Inside a rocker arm's valve adjuster, a hollow steel plunger presses with 700 N towards the flat floor of an aluminium socket. The plunger's end is a ring, 5 mm inside and 6.9 mm outside. An oil drilling cuts an opening about 4.5 × 8.3 mm into the middle of that floor, so the plunger can't stand on it directly.

Design the piece that goes between. It must pass through an 11 mm guide bore to reach the floor, where the socket widens to 11.8 mm. It has at most 1.5 mm of height before the adjuster's sliding cup touches it. Oil standing round the plunger has to get into its hollow, whichever way round the piece happens to lie. 200,000 a year, in oil at up to 130 °C.

A flat disc of hard spring-steel strip, 1 mm thick, bridges the opening and spreads the load. At 10.8 mm across it drops through the 11 mm guide and still covers most of the floor. Less its slot and the drilled opening, at least 50 mm² bears on the aluminium, so the mean pressure stays below 700 / 50 = 14 MPa.

For the oil I cut one slot, 2 mm wide, from just past the centre out through the rim. It passes under the plunger's end ring and joins the space outside to the hollow inside. Since it starts at the centre, it works at any angle, and nobody has to turn the disc into place.

Slot and outline are both punched. The slot is twice as wide as the strip is thick, which keeps its punch sturdy.

The model, in FreeCAD:

```python
"""Backing disc. Lies on the socket's flat floor; the slot lets oil from the reservoir under the plunger's rim."""

import FreeCAD as App
import Part
from FreeCAD import Vector

DISC_D, DISC_T, DISC_SLOT = 10.8, 1, 2

disc = Part.makeCylinder(DISC_D / 2, DISC_T)

# Round end at the disc's centre, open end past the rim
slot = Part.makeCylinder(DISC_SLOT / 2, DISC_T).fuse(
    Part.makeBox(DISC_D, DISC_SLOT, DISC_T, Vector(0, -DISC_SLOT / 2, 0))
)
disc = disc.cut(slot).removeSplitter()

result = disc
Part.show(result)
```
